- 600 a year, two per vacuum lifter.
- Closes the top of a leg and passes the lifter's load from the head into it.
- Datum: middle of the leg's top; y points back, z up.
- Below: the leg, a tube 50 wide and 30 deep with 3 mm walls and R6 corners, cut level.
- Above: the head plate, 10 thick, stands on edge from y = -10 to 0 across nearly the full width. A 15 mm gusset runs skew from its back face to y = 20.
- Load with 600 kg: 3.4 kN upward pull, with 185 Nm that presses the leg's front wall and pulls its back wall. Proof is twice that.
- Works in water and stone slurry.

Head plate and leg walls do not line up, so this piece has to carry force sideways as well as close the tube.

It is S355 plate, laser cut, welded and powder coated. The leg's front wall lies 8.5 mm ahead of the head plate's middle. The bending puts 185 Nm / 27 mm = 6.9 kN on each wall; less half the pull, 5.2 kN presses at the front. That makes 44 Nm, or 53 N/mm² in a section 50 wide and 10 thick. At 5 mm it would be 210, and 420 at proof, above the yield of 355.

The outline follows the leg, 50 x 30 with R6 corners, and runs on 10 mm behind it. That land gives room for a fillet weld under the cap, and for one behind the gusset above. On the other three sides cap and leg are flush, so a 2 mm chamfer round the lower edge takes the weld.

The model, in OpenSCAD:

```openscad
// Leg cap.

$fn = 96;

LEG_W = 50;
LEG_D = 30;
LEG_R = 6;
LEG_CAP_T = 10;
LEG_CAP_LAND = 10;  // behind the leg, for the fillets above and below
LEG_CAP_WELD = 2;   // the chamfer for the flush weld round the rest

// A corner post, chamfered at its foot.
module corner() {
    cylinder(h = LEG_CAP_WELD, r1 = LEG_R - LEG_CAP_WELD, r2 = LEG_R);
    translate([0, 0, LEG_CAP_WELD])
        cylinder(h = LEG_CAP_T - LEG_CAP_WELD, r = LEG_R);
}

module leg_cap() {
    hull()
        for (x = [-LEG_W / 2 + LEG_R, LEG_W / 2 - LEG_R],
             y = [-LEG_D / 2 + LEG_R, LEG_D / 2 + LEG_CAP_LAND - LEG_R])
            translate([x, y, 0])
                corner();
}

leg_cap();
```
